A spin coater's chuck holds wafers by suction and turns at up to 8,500 rpm. This shaft carries and drives the chuck and leads the air down from it.

Heights in mm, from the plate under the unit:
- 2–9.5: coupling, bore 8; two set screws at 5.75, 90° apart; 0.12 N m
- 11.3–12.1: circlip DIN 471, 8 × 0.8, which holds the bearing above it
- 12.1–19.1: bearing 608, pushed down by a 30 N spring
- 22 and 34.2: lips of two PTFE seals for a 9 mm shaft, 8.6 when free, 5 m/s at most; fitted before the shaft enters from above
- 24.6–31.6: vacuum gallery
- 37.6–43.6: bearing 6900, inner ring 13.8 across
- 44.9–47.9: retainer, bore 14.5
- 71–74: slinger, bore 12.8
- 74.5–90: chuck's 10 mm socket, 8 × 1 O-ring, 2.5 mm cross pin at 84.5; changed without tools

The chuck's face, at 94, takes 25 N sideways, or 150 N down. Resist, acetone and isopropanol may be sucked through. Make 500 a year.

The seals set the middle of the shaft. Their 9 mm track runs at π × 0.009 × 142 = 4.0 m/s, within 5. I turn the shaft from 420 stainless steel, which bears the solvents, then harden it and grind track, journals and nose.

Below the track it is 8 mm thick, so it passes inside the 8.6 mm lips before a cone opens them. The 3 mm cross hole lies in an 8.2 mm waist, which keeps its edges off the upper lip. The 5 mm bore ends within that hole and traps no liquid.

The side load puts 25 × 53.4 / 25 = 53 N on the lower bearing, 11.7 mm from the cross hole: 625 N mm over about 22 mm³, or 28 MPa.

A 90° vee leads the chuck's pin into a 3 mm slot. The O-ring sits below the slot, so the slot can't leak. The slot is wire-cut last, because its mouth removes the seat for the grinder's centre.

CAD program (FreeCAD, mm):

```python
"""Spindle. A vee leads the chuck's pin into the slot that drives it; air leaves the bore by a cross hole into the gallery."""

import math

import FreeCAD as App
import Part
from FreeCAD import Vector

EDGE = 0.3  # broken edges
SHAFT_D = 8
SHAFT_PLAY = 0.02
SHAFT_FLAT = 3.5
FLAT_TURNS = (180, 270)  # flats and set screws face the left and the front
CHAMBER_H = 44.6
GALLERY_H = 7
PORT_D = 3
SENSE_D = 2
RETAINER_SPIGOT = 1.3
RETAINER_GAP = 0.3  # under its flange, so that its spigot always bears on the ring
UPPER_BEARING_BORE = 10
UPPER_BEARING_W = 6
LOWER_BEARING_BORE = 8
LOWER_BEARING_W = 7
JOURNAL_FIT = 0.005
RELIEF_H = 1
SEAL_BORE = 9
SEAL_W = 4
WAVE_GAP = 1.2
CIRCLIP_GROOVE = 7.6
CIRCLIP_GROOVE_W = 0.9
CIRCLIP_T = 0.8
RETAINER_Z = CHAMBER_H + RETAINER_GAP
SHOULDER_Z = RETAINER_Z - RETAINER_SPIGOT
UPPER_BEARING_Z = SHOULDER_Z - UPPER_BEARING_W
RELIEF_Z = UPPER_BEARING_Z - RELIEF_H
UPPER_SEAL_Z = RELIEF_Z - 1 - SEAL_W
LOWER_SEAL_Z = UPPER_SEAL_Z - GALLERY_H
SENSE_Z = UPPER_SEAL_Z - EDGE - SENSE_D / 2  # the vacuum switch's tap, above what the spindle throws out
CROSS_HOLE_Z = SENSE_Z - PORT_D
LOWER_FLOOR_Z = LOWER_SEAL_Z - SEAL_W - EDGE
LOWER_BEARING_Z = LOWER_FLOOR_Z - WAVE_GAP - LOWER_BEARING_W
CIRCLIP_Z = LOWER_BEARING_Z - CIRCLIP_T
COUPLING_L = 26
COUPLING_Z = -3.5
COUPLING_HUB = 7.5
UPPER_SET_SCREW_Z = COUPLING_Z + (COUPLING_L - COUPLING_HUB) / 2
CHUCK_Z = 90  # over the motor plate
CHUCK_BORE_L = 15.5
TAIL_Z, SPINDLE_TOP_Z = UPPER_SET_SCREW_Z - COUPLING_HUB / 2, CHUCK_Z - 0.5
TAIL_D, LOWER_JOURNAL_D, JOURNAL_D = SHAFT_D - SHAFT_PLAY, LOWER_BEARING_BORE + JOURNAL_FIT, UPPER_BEARING_BORE + JOURNAL_FIT
TRACK_Z, TRACK_LEAD = LOWER_BEARING_Z + LOWER_BEARING_W, 1.8  # flats and circlip groove pass inside the lips, and a cone opens them
WAIST_D, WAIST_W, WAIST_LEAD = 8.2, PORT_D + 0.4, 1.2  # keeps the cross hole's edges off the upper lip
SHOULDER_D, SHOULDER_L, SPINDLE_D = 12.5, 0.8, 14
SPINDLE_LEAD_W, SPINDLE_LEAD_L, JOURNAL_LEAD = 0.5, 1.2, 0.5
UNDERCUT_DEPTH, UNDERCUT_W = 0.2, 1.2  # for the grinding wheel
SOCKET_D, NOSE_PLAY = 10, 0.03
NOSE_D, NOSE_Z = SOCKET_D - NOSE_PLAY, CHUCK_Z - CHUCK_BORE_L  # the chuck seats on the ground face round the nose
NOSE_SLOT_W, NOSE_SLOT_DEPTH, NOSE_SLOT_R, NOSE_MOUTH_W = 3, 7.5, 0.5, 8.4
NOSE_CENTRE_D = 6.5  # 60 degrees, for the grinder's centre
NOSE_SEAL_Z = SPINDLE_TOP_Z - 10
NOSE_GROOVE_D, NOSE_GROOVE_W = 8.4, 1.3
SPINDLE_BORE, SPINDLE_BORE_L = 5, SPINDLE_TOP_Z - CROSS_HOLE_Z + 1  # it ends within the cross hole, and keeps no liquid
SLINGER_SEAT_D = 13
SLINGER_H = 3
SLINGER_Z = NOSE_Z - 0.5 - SLINGER_H  # over the motor plate


def outline(corners):
    """A face through corners (x, z)."""
    points = [Vector(x, 0, z) for x, z in corners]
    return Part.Face(Part.makePolygon(points + points[:1]))


def turned(corners):
    """A solid of revolution about z. Its seam faces the back, where the drive slot opens."""
    solid = outline(corners).revolve(Vector(0, 0, 0), Vector(0, 0, 1), 360)
    return solid.rotated(Vector(0, 0, 0), Vector(0, 0, 1), 90)


def bevel(d, z, across, along):
    """The two corners of a chamfer where diameter d meets the face at z: on the face, then on the diameter."""
    return [(d / 2 + across, z), (d / 2, z + along)]


NOSE_GROOVES = {"O-ring groove": (NOSE_GROOVE_D, NOSE_GROOVE_W, NOSE_SEAL_Z),  # diameter, width, middle
                "nose's relief": (SOCKET_D - 2 * UNDERCUT_DEPTH, UNDERCUT_W, NOSE_Z + UNDERCUT_W / 2)}
TAIL_GROOVES = {"circlip groove": (CIRCLIP_GROOVE, CIRCLIP_GROOVE_W, CIRCLIP_Z + CIRCLIP_GROOVE_W / 2),
                "seal track's relief": (SEAL_BORE - 2 * UNDERCUT_DEPTH, UNDERCUT_W, UPPER_BEARING_Z - UNDERCUT_W / 2),
                "journal's relief": (UPPER_BEARING_BORE - 2 * UNDERCUT_DEPTH, UNDERCUT_W, SHOULDER_Z - UNDERCUT_W / 2)}
SLOT_SIDE = [(NOSE_SLOT_W / 2, SPINDLE_TOP_Z - NOSE_SLOT_DEPTH), (NOSE_SLOT_W / 2, SPINDLE_TOP_Z - (NOSE_MOUTH_W - NOSE_SLOT_W) / 2),
             (NOSE_MOUTH_W / 2 + 1, SPINDLE_TOP_Z + 1)]
DRIVE_SLOT = SLOT_SIDE + [(-x, z) for x, z in reversed(SLOT_SIDE)]  # x and z


def spindle_nose(stock=0):
    """From the top down past the seats of chuck and slinger, with stock on the diameter and the face that are ground."""
    nose, seat = NOSE_D + stock, NOSE_Z + stock / 2
    return [(NOSE_D / 2 - SPINDLE_LEAD_W, SPINDLE_TOP_Z), (nose / 2, SPINDLE_TOP_Z - SPINDLE_LEAD_L * (1 + stock / 2 / SPINDLE_LEAD_W)),
            (nose / 2, seat), *bevel(SLINGER_SEAT_D, seat, -EDGE - stock / 2, -EDGE - stock / 2),
            (SLINGER_SEAT_D / 2, SLINGER_Z), (SPINDLE_D / 2, SLINGER_Z)]


def spindle_tail(stock=0):
    """Coupling seat, lower journal, seal track and upper journal, from the lower end up to the shoulder."""
    tail, lower, track, journal = (d + stock for d in (TAIL_D, LOWER_JOURNAL_D, SEAL_BORE, JOURNAL_D))
    return [(TAIL_D / 2 - SPINDLE_LEAD_W, TAIL_Z), (tail / 2, TAIL_Z + SPINDLE_LEAD_L * (1 + stock / 2 / SPINDLE_LEAD_W)),
            (tail / 2, CIRCLIP_Z), (lower / 2, LOWER_BEARING_Z), (lower / 2, TRACK_Z), (track / 2, TRACK_Z + TRACK_LEAD),
            (track / 2, UPPER_BEARING_Z), (journal / 2, UPPER_BEARING_Z + JOURNAL_LEAD), (journal / 2, SHOULDER_Z),
            (SHOULDER_D / 2, SHOULDER_Z), (SPINDLE_D / 2, SHOULDER_Z + SHOULDER_L)]


def waist_flank(side, stock=0):
    """From the seal track in to the waist: side 1 is the upper flank, -1 the lower."""
    lead = WAIST_LEAD * (1 + stock / (SEAL_BORE - WAIST_D))
    return [((SEAL_BORE + stock) / 2, CROSS_HOLE_Z + side * (WAIST_W / 2 + lead)), (WAIST_D / 2, CROSS_HOLE_Z + side * WAIST_W / 2)]


spindle = turned([(0, TAIL_Z), *spindle_tail(), *spindle_nose()[::-1], (0, SPINDLE_TOP_Z)])
for d, width, z in (NOSE_GROOVES | TAIL_GROOVES).values():
    low, high = z - width / 2, z + width / 2
    spindle = spindle.cut(turned([(d / 2, low), (d, low), (d, high), (d / 2, high)]))
spindle = spindle.cut(turned(waist_flank(1, EDGE) + waist_flank(-1, EDGE)[::-1]))

cross_hole = Part.makeCylinder(PORT_D / 2, 2 * SPINDLE_D, Vector(0, -SPINDLE_D, CROSS_HOLE_Z), Vector(0, 1, 0))
spindle = spindle.cut(cross_hole)

top = Vector(0, 0, SPINDLE_TOP_Z)
bore = Part.makeCylinder(SPINDLE_BORE / 2, SPINDLE_BORE_L, top, Vector(0, 0, -1))
centre = Part.makeCone(NOSE_CENTRE_D / 2, 0, NOSE_CENTRE_D / 2 / math.tan(math.radians(30)), top, Vector(0, 0, -1))
spindle = spindle.cut(bore).cut(centre)

slot = outline(DRIVE_SLOT).translated(Vector(0, -SPINDLE_D, 0)).extrude(Vector(0, 2 * SPINDLE_D, 0))
floor_edges = [e for e in slot.Edges
               if abs(e.CenterOfMass.z - (SPINDLE_TOP_Z - NOSE_SLOT_DEPTH)) < 0.01
               and abs(abs(e.CenterOfMass.x) - NOSE_SLOT_W / 2) < 0.01]
spindle = spindle.cut(slot.makeFillet(NOSE_SLOT_R, floor_edges))

flat = Part.makeBox(SHAFT_D, SHAFT_D, COUPLING_HUB, Vector(SHAFT_FLAT, -SHAFT_D / 2, UPPER_SET_SCREW_Z - COUPLING_HUB / 2))
for turn in FLAT_TURNS:
    spindle = spindle.cut(flat.rotated(Vector(0, 0, 0), Vector(0, 0, 1), turn))

result = spindle.removeSplitter()
Part.show(result)
```
